A lifter's telescopic boom is a rectangular tube that rides above its pivot. A part on each side of the tube joins it to the pivot pin and also holds the foot of the telescope cylinder. The datum is the pivot axis, with x along the boom and z square to it.

- Tube: side walls 120 mm apart outside, from z = 110 to 290, starting at x = -160. Its corners are rounded to 16 mm outside.
- Pivot pin: 40 mm, at the datum. It must not turn in this part.
- Cylinder foot pin: 25 mm, at x = 150, z = 45.
- Load per part: 25 kN at the pivot, where the pin presses downward, and 19 kN along x at the cylinder pin.
- Make 300 a year, two for each machine.

Both pins hang below the tube, so a flat plate lapped onto the side wall carries them in its own plane. It is laser-cut from 12 mm S355.

The plate covers the wall up to z = 272. Between its rounded corners the wall is flat from z = 126 to 274, so the plate lies on 146 mm of it, with 2 mm of flat left above. A fillet with 6 mm legs along the top runs 4 mm onto the corner, which falls away only 0.5 mm there.

At the pivot the bearing pressure is 25,000 / (40 × 12) = 52 MPa, and at the cylinder pin 19,000 / (25 × 12) = 63 MPa. Below the pivot hole, where the pin presses, 105 mm of plate remains. Round the cylinder pin the rim is 29.5 mm.

An M6 thread 28 mm behind the pivot takes a screw that keeps the pin from turning. The two pin bores are finished in line with those of the opposite plate after welding, since heat would shift them.

CAD program (FreeCAD, mm):

```python
"""Pivot cheek, drawn flat about the pivot axis: y here is the brief's z, and the thickness runs along z."""

import math
import FreeCAD as App
import Part
from FreeCAD import Vector

MEDIUM = 12
PIN_KEEPER_OFF = 8
PIVOT_PIN = 40
BOOM_AXIS = 200
OUTER_HIGH = 180
OUTER_REAR = -160
BOOM_TOP = BOOM_AXIS + OUTER_HIGH / 2
TELESCOPE_FOOT = (150, 45)
TELESCOPE_PIN = 25


def sin(a):
    return math.sin(math.radians(a))


def cos(a):
    return math.cos(math.radians(a))


def polar(r, a, about=(0, 0)):
    return about[0] + r * cos(a), about[1] + r * sin(a)


def heading(a, b):
    return math.degrees(math.atan2(b[1] - a[1], b[0] - a[0]))


def keeper_at(name):
    at, size, turn = KEPT[name]
    return polar(size / 2 + PIN_KEEPER_OFF, turn, at)


KEPT = {"pivot": ((0, 0), PIVOT_PIN, 180)}  # place in the plate, pin, and the way to its keeper


def belt(*circles):
    """The outline that runs anticlockwise round circles (x, y, r); r is 0 at a sharp corner and negative in a hollow."""
    normals = [heading(a, b) - math.degrees(math.acos((a[2] - b[2]) / math.dist(a[:2], b[:2]))) for a, b in zip(circles, circles[1:] + circles[:1])]
    runs = []
    for (x, y, r), start, end in zip(circles, normals[-1:] + normals, normals):
        wrap = (end - start) % 360 if r > 0 else -((start - end) % 360)
        runs.append([Vector(*polar(r, start + wrap * f, (x, y)), 0) for f in ((0, 0.5, 1) if r else (0,))])
    return closed(runs)


def closed(runs):
    """A face from corners (one point) and arcs (three points), joined by straights."""
    edges = []
    for run, following in zip(runs, runs[1:] + runs[:1]):
        if len(run) == 3:
            edges.append(Part.Arc(*run).toShape())
        if (run[-1] - following[0]).Length > 1e-6:
            edges.append(Part.LineSegment(run[-1], following[0]).toShape())
    return Part.Face(Part.Wire(edges))


def holes(d, places):
    """Through holes; a tapped one is drawn at its thread's diameter."""
    return [Part.makeCylinder(d / 2, MEDIUM + 2, Vector(x, y, -1)) for x, y in places]


plate = belt((-45, -55, 70), (35, -55, 70), (*TELESCOPE_FOOT, 42), (45, BOOM_TOP - 40, 22), (OUTER_REAR + 10, BOOM_TOP - 40, 22)).extrude(Vector(0, 0, MEDIUM))
plate = plate.cut(
    holes(PIVOT_PIN, [(0, 0)])
    + holes(6, [keeper_at("pivot")])
    + holes(TELESCOPE_PIN, [TELESCOPE_FOOT])
)

result = plate
Part.show(result)
```
